Users of a dial vacuum gauge set a limit by turning a knob in the window; this hand, behind the window, shows it. Heights are from the dial's face, radii from the knob's axis.

- It must be told at a glance from the black pointer, and leave the dial's marks, which begin at 20.6 mm radius, uncovered.
- It turns full circle above a stop pin 4.7 mm high.
- The window's inner face is at 8.1 mm. Round the knob's hole, 4.3 mm wide, a boss 8 mm across comes down to 7.7 mm. Hand and knob hold each other in the window, with 0.15 mm of end play on this side.
- The knob's plastic stud is moulded 2.7 mm in diameter with a flat 0.85 mm from its axis. It passes through the hand and is hot staked, which swells it to fill the hand's hole and heads it below, 0.6 mm high.
- Drag of the knob's seal: about 0.01 N m, an estimate.
- Pump vibration, -50 to +60 °C. Yearly quantity 50,000.

The hand needs a keyed hole, a thick hub and a thin blade, which one moulding gives in a single shot. ABS coloured red needs no paint and stands out from the black pointer.

The blade ends at 20 mm radius, 0.6 mm short of the innermost marks. It tapers from 2.9 to 0.8 mm and is 1.1 mm thick, enough to fill in the mould.

The hub is 9.2 mm across and covers the 8 mm boss, so the hand cannot pull out through the window. It is 1.4 mm thick and stands 0.3 mm proud of the blade toward the window, so only the hub can rub. The underside runs 6.15 mm above the dial, or 6.0 mm with the knob pushed in, which clears the stop pin by 1.3 mm.

The D-shaped hole is 2.8 mm in diameter with its flat 0.9 mm from the axis. The stud goes in with 0.05 mm to spare all round and fills the hole once staked, and the flat carries the torque. At 10 N mm the peak pressure is about 3 x 10 / (1.4 x 1.07²) = 19 MPa, roughly half of what ABS bears. The real drag must be tested.

The model, in CadQuery:

```python
"""Marker. z = 0 is its underside, 6.15 mm above the dial's face; +z points to the window."""

import math

import cadquery as cq

KEY_D = 2.8
KEY_FLAT = 0.9
MARKER_HUB_D, MARKER_HUB_H, MARKER_T, MARKER_BLEND = 9.2, 1.4, 1.1, 0.4
MARKER_REACH = 20
MARKER_ROOT = 2.9
MARKER_TIP = 0.8


def blade(reach, root, tip):
    """A tapered hand along +x."""
    return (
        cq.Workplane("XY")
        .polyline([(0, -root / 2), (reach, -tip / 2), (reach, tip / 2), (0, root / 2)])
        .close()
        .extrude(MARKER_T)
        .edges("|Z")
        .edges(">X")
        .fillet(0.4 * tip)
    )


def key():
    """The flatted end by which the knob turns the marker."""
    half_flat = math.sqrt((KEY_D / 2) ** 2 - KEY_FLAT**2)
    return (
        cq.Workplane("XY")
        .moveTo(KEY_FLAT, half_flat)
        .threePointArc((-KEY_D / 2, 0), (KEY_FLAT, -half_flat))
        .close()
        .extrude(MARKER_HUB_H)
    )


hub = cq.Workplane("XY").circle(MARKER_HUB_D / 2).extrude(MARKER_HUB_H)

marker = (
    cq.Workplane("XY")
    .circle(MARKER_HUB_D / 2)
    .extrude(MARKER_T)
    .union(blade(MARKER_REACH, MARKER_ROOT, MARKER_TIP))
    .edges("|Z")
    .edges("<X")
    .fillet(MARKER_BLEND)
    .union(hub)
    .cut(key())
)

result = marker
```
